A feeder for 24 mm component tape peels the cover film off the tape. This part winds the film up until the operator strips it.

- It works in a round pocket, 68 mm in diameter and 27.2 mm deep, open on one side. The top rear quarter of the pocket's wall is open too: the film comes in there, and a finger can reach in. Distances below are from the pocket's floor.
- The winder motor stands on the pocket's axis: 28 mm in diameter, up to 17.2 mm. Its 5 mm shaft ends at 24.2 mm and has a flat 0.5 mm deep from 18.2 mm on.
- The shaft turns at up to 300° a second. A slip clutch limits it to 0.05 N m.
- The operator takes the part off by hand, without tools, slides the film off and puts the part back.
- Dry room, 15 to 30 °C.
- 600 a year.

The motor fills the middle of the pocket, so I make the spool a cup that goes over it. The cup's bore is 30 mm, which leaves 1 mm round the motor, and its wall is 2 mm, so film winds on a 34 mm hub. At the clutch's limit the film is pulled with 0.05 / 0.017 = 2.9 N.

There is one flange, 64 x 2 mm, on the open side. The pocket's floor, 0.5 mm from the hub's other end, guides the film there. To pull the spool off, a finger hooks behind the flange through the gap in the pocket's wall, and the thumb lies on the flange's face. Between them they keep the spool square: pulled at its edge by the finger alone, it could cock on its short bore and bind. With the spool off, the film slides over that plain end.

The cup's floor is 6 mm thick, as long as the shaft's flat. Its bore is D-shaped, so that the flat drives. A bore 0.06 mm under the shaft's size would hold the spool too, but no hand would pull that off: the acetal would grip with 0.06 / 5 x 2800 / 1.4 = 24 MPa, which over 93 mm² and at a friction of 0.2 makes about 450 N. So the bore is 5.05 mm, with its flat 2.03 mm from the axis, and slides on the shaft. A groove 6.7 mm in diameter and 1.4 mm wide, halfway along it, takes an O-ring 5 x 1 of NBR, 70 Shore A. Squeezed by 0.15 mm, the ring presses on the shaft with about 0.4 N/mm, which over the 12.5 mm of the shaft's round makes 5 N. That holds the spool, as the film pulls across the shaft and not along it, and it lets go by hand: even at a friction of 1 it takes only 5 N.

I turn it from 65 mm acetal rod, which slides well on the shaft, broach the bore to its D and turn the ring's groove with a small hook tool. Round as it is but for the D, it needs no mould.

The part in CadQuery (millimetres):

```python
"""Film spool. A cup over the winder. It is pulled off to strip the film

The shaft's axis is Z. The pocket's floor lies at z = 12.2, and its open side is toward -Z."""

import math

import cadquery as cq

SPOOL_X = (-12, 11.7)
SPOOL_D = 64
SPOOL_HUB = 34
SPOOL_CUP = 30
SPOOL_FLOOR = -6
WINDER_SHAFT = 5
SPOOL_FLANGE, SPOOL_BORE = 2, WINDER_SHAFT + 0.05  # the bore slides on the shaft
RING_GROOVE_D, RING_GROOVE_W = 6.7, 1.4  # for an O-ring 5 x 1, which holds the spool

left, right = SPOOL_X
part = (
    cq.Workplane("XZ")
    .polyline([
        (0, left),
        (SPOOL_D / 2, left),
        (SPOOL_D / 2, left + SPOOL_FLANGE),
        (SPOOL_HUB / 2, left + SPOOL_FLANGE),
        (SPOOL_HUB / 2, right),
        (SPOOL_CUP / 2, right),
        (SPOOL_CUP / 2, SPOOL_FLOOR),
        (0, SPOOL_FLOOR),
    ])
    .close()
    .revolve(360, (0, 0), (0, 1))
)

# A motor shaft's section, with a flat 0.5 deep toward +y
radius = SPOOL_BORE / 2
flat = radius - 0.5
half = math.sqrt(radius**2 - flat**2)
bore = (
    cq.Workplane("XY", origin=(0, 0, left))
    .moveTo(-half, flat)
    .threePointArc((0, -radius), (half, flat))
    .close()
    .extrude(right - left)
)

# The O-ring's groove, halfway along the bore
groove = (
    cq.Workplane("XY", origin=(0, 0, (left + SPOOL_FLOOR - RING_GROOVE_W) / 2))
    .circle(RING_GROOVE_D / 2)
    .extrude(RING_GROOVE_W)
)

result = part.cut(bore).cut(groove)
```
